Design the ring that turns with the shaft in a heavy gearbox bearing. The shaft is 150 mm m6 with a 170 mm shoulder and an R2 fillet, and the ring is 100 mm wide. It carries and guides two rows of 25 rollers, each 23 mm in diameter and 35 mm long with R1 corners and a 33 mm rolling face, centred 22.5 mm either side of mid-width. They run inside a 207 mm raceway with 0.1 mm of radial clearance, and must move endwise with this ring. A stalled shaft puts 140 kN on the worst roller, and up to 10 kN of thrust passes through one row. Gear oil at up to 100 °C comes from a groove round the shaft at mid-width and has to get between the rows. We make 3,000 a year.

Rolling contact at 140 kN a roller calls for hard steel: 100Cr6, turned from tube, drilled, hardened to 61 HRC and ground.

The raceway diameter follows from the neighbours: 207 − 2 × 23 − 0.1 = 160.9 mm. That leaves a 5.45 mm wall, which the shaft backs up.

Three ribs, 170 mm in diameter to match the shaft shoulder, form two channels 35.1 mm wide. The 0.1 mm of end play lets the rollers turn while the ribs keep them straight and carry them endwise. Each channel corner has a grinding relief that takes 1 mm of raceway. The 33.1 mm left between the reliefs supports the whole 33 mm rolling face.

Four 5 mm oil holes go through the 9.9 mm centre rib, clear of both raceways. The bore has a 5 mm lead-in at 15° at each end, and R2.5 corners that clear the shaft's fillet.

The model, in CadQuery:

```python
"""Inner ring."""

from math import radians, tan
import cadquery as cq

BORE = 150  # ISO 15, for an m6 shaft
WIDTH = 100
LEAD_IN = 5  # cone at each end of the bore
LEAD_ANGLE = 15
CORNER_R = 2.5  # clears the shaft's R2 fillet
ROLLER_D = 23
ROLLER_L = 35
ROLLER_CORNER_R = 1
CLEARANCE = 0.1  # radial, ISO 5753 group N, set by sorting the rollers
END_PLAY = 0.1  # of a roller between the inner ribs
OUTER_RACE = 207
INNER_RIB_D = 170
RIB_W = 10
FACE_CHAMFER = 0.7
RIB_CHAMFER = 0.3  # on the edges toward the rollers
RELIEF_W = ROLLER_CORNER_R  # grinding relief at the foot of each rib: the rolling face ends short of it
RELIEF_H = 1.5  # up the rib's face
RELIEF_ANGLE = 45  # into the raceway
RELIEF_LEAN = 3  # into the rib's face
RELIEF_R = 0.5
INNER_HOLES = 4
INNER_HOLE_D = 5
INNER_HOLE_ANGLE = 2
FACE_Z = WIDTH / 2
RIB_Z = FACE_Z - RIB_W
ROW_Z = RIB_Z - ROLLER_L / 2
CHANNEL_W = ROLLER_L + END_PLAY
INNER_RACE = OUTER_RACE - 2 * ROLLER_D - CLEARANCE
LEAD_DROP = LEAD_IN * tan(radians(LEAD_ANGLE))
RELIEF_RAMP, RELIEF_SLOPE = 1 / tan(radians(RELIEF_ANGLE)), tan(radians(RELIEF_LEAN))
RELIEF_APEX = (RELIEF_W + RELIEF_H * RELIEF_SLOPE) / (RELIEF_RAMP - RELIEF_SLOPE)  # depth at which its flanks meet


def corners(radius, low, high):
    """Selects the corners of a half section at one radius and the two given heights."""
    return cq.selectors.NearestToPointSelector((radius, low, 0)) + cq.selectors.NearestToPointSelector((radius, high, 0))


def seat_outline(seat, wall):
    """A seat with a lead-in at each end. wall: 1 if the metal lies outside the seat, -1 if inside."""
    mouth, land = seat + wall * LEAD_DROP, FACE_Z - LEAD_IN
    return [(mouth, -FACE_Z), (seat, -land), (seat, land), (mouth, FACE_Z)]


def relief_outline(race, rib, wall, side):
    """From the raceway through the relief to a rib's face. side: 1 if the rib lies toward +z, -1 if toward -z."""
    start = rib - side * RELIEF_W
    return [(race, start), (race + wall * RELIEF_APEX, start + side * RELIEF_APEX * RELIEF_RAMP), (race - wall * RELIEF_H, rib)]


seat, race, rib, end = BORE / 2, INNER_RACE / 2, INNER_RIB_D / 2, CHANNEL_W / 2

outline = [*seat_outline(seat, 1), (rib, FACE_Z)]
for row in (ROW_Z, -ROW_Z):  # a channel for each row
    outline += [
        (rib, row + end),
        *reversed(relief_outline(race, row + end, -1, 1)),
        *relief_outline(race, row - end, -1, -1),
        (rib, row - end),
    ]
outline += [(rib, -FACE_Z), outline[0]]

section = cq.Sketch().polygon(outline)
section.vertices(corners(seat + LEAD_DROP, -FACE_Z, FACE_Z)).fillet(CORNER_R).reset()
section.vertices(corners(rib, -FACE_Z, FACE_Z)).chamfer(FACE_CHAMFER).reset()
for row in (ROW_Z, -ROW_Z):
    section.vertices(corners(race - RELIEF_APEX, row - end, row + end)).fillet(RELIEF_R).reset()
    section.vertices(corners(rib, row - end, row + end)).chamfer(RIB_CHAMFER).reset()

ring = cq.Workplane("XZ").placeSketch(section).revolve(360, (0, 0, 0), (0, 1, 0))

# through the centre rib
inner_hole = (
    cq.Workplane("YZ", origin=(BORE / 2, 0, 0))
    .circle(INNER_HOLE_D / 2)
    .extrude(INNER_RIB_D - BORE, both=True)
)
for i in range(INNER_HOLES):
    ring = ring.cut(inner_hole.rotate((0, 0, 0), (0, 0, 1), INNER_HOLE_ANGLE + i * 360 / INNER_HOLES))

result = ring
```
